- One blade of a two-blade folding drone propeller that turns clockwise seen from above.
- Datum: the fold pivot, 24 mm from the rotor's axis; x points to the tip. The tip runs at a radius of 305 mm.
- It turns on an 8 mm steel sleeve between two plates 7 mm apart, with a 0.5 mm washer below and a disc spring above. A brass bush, 12 mm outside, 8.05 mm bore and 5.9 mm high, is supplied to take the wear.
- Two 8 mm posts at x = -24, y = ±12.5 mm may serve as stops. It must fold at least 84° each way.
- Duty: 41.5 N of lift per blade at 5,300 rpm, with a geometric pitch of about 8 inches.
- Knocks from stalks, rain, dust.
- 1,800 a year.

Spin sets the root. The blade weighs about 52 g with its mass centred 130 mm from the rotor's axis, so at 555 rad/s it pulls 2,100 N. A 34 mm eye, 5.9 mm thick round the 12 mm bush, leaves 130 mm² and 16 MPa. It also clears the posts until the blade has folded past 100°.

I mould it in glass-filled nylon over the bush; 1,800 a year pay for the tool. Both edges keep an upright land 0.8 mm high, where the mould parts.

The chord peaks at 57 mm, 110 mm out. The angle falls from 17° to 6° at the tip, to hold the pitch. The blade also rises 9 mm toward its tip, so that its pull works against the bending from lift at the root.

CAD program (CadQuery, mm):

```python
"""Right blade."""

import math
import cadquery as cq

PROP_D = 610
BLADE_PIVOT_R = 24
ROOT_W, ROOT_T, ROOT_L, ROOT_NECK, ROOT_DRAFT = 34, 5.9, 40, 24, 1
BUSH_D = 12
BLADE_EDGE = 0.8
BLADE_CAMBER = 0.03
BLADE_ROWS = [  # from the pivot: place, chord, thickness, pitch angle, sweep, rise
    (24, 19, 4.8, 0, 0, 0), (38, 27, 5.6, 3, 0, -0.3), (54, 38, 5.5, 16, -2, 0), (78, 53, 4.9, 17, -5, 1), (110, 57, 4.5, 14, -6, 2),
    (150, 52, 3.9, 11, -5, 3), (195, 43, 3.1, 9, -4, 5), (235, 33, 2.4, 7, -4, 7), (263, 24, 1.9, 6, -5, 8), (PROP_D / 2 - BLADE_PIVOT_R, 11, 1.4, 6, -8, 9)]


def tan(angle):
    return math.tan(math.radians(angle))


def polar(radius, angle):
    return radius * math.cos(math.radians(angle)), radius * math.sin(math.radians(angle))


def aerofoil(x, chord, thickness, pitch, sweep, rise, spin):
    """A section of the blade, with a narrow upright land at each edge; the leading edge lies toward spin * y."""
    def point(s, side):
        y = chord * (0.5 - s)
        swell = (thickness - BLADE_EDGE) * math.sin(math.pi * s ** 0.65) ** 0.8 if 0 < s < 1 else 0
        arch = 4 * s * (1 - s) * chord * BLADE_CAMBER * min(pitch / 6, 1)
        return spin * (sweep + y), rise + y * tan(pitch) + arch + side * (BLADE_EDGE + swell) / 2

    stations = (0, 0.04, 0.14, 0.32, 0.55, 0.8, 1)
    return (
        cq.Workplane("YZ", origin=(x, 0, 0))
        .spline([point(s, 1) for s in stations])
        .lineTo(*point(1, -1))
        .spline([point(s, -1) for s in reversed(stations)])
        .close()
        .val()
    )


spin = -1

eye, neck = ROOT_W / 2, ROOT_NECK / 2
reach = ROOT_L - neck
flank = math.degrees(math.acos((eye - neck) / reach))
eye_x, eye_y = polar(eye, flank)
neck_x, neck_y = polar(neck, flank)

root = (
    cq.Workplane("XY")
    .moveTo(eye_x, -eye_y)
    .lineTo(reach + neck_x, -neck_y)
    .threePointArc((ROOT_L, 0), (reach + neck_x, neck_y))
    .lineTo(eye_x, eye_y)
    .threePointArc((-eye, 0), (eye_x, -eye_y))
    .close()
    .extrude(ROOT_T / 2, taper=ROOT_DRAFT)
    .mirror("XY", union=True)
    .faces(">Z")
    .workplane(origin=(0, 0, 0))
    .hole(BUSH_D)
)
blade = cq.Workplane(obj=cq.Solid.makeLoft([aerofoil(*row, spin) for row in BLADE_ROWS]))

result = root.union(blade)
```
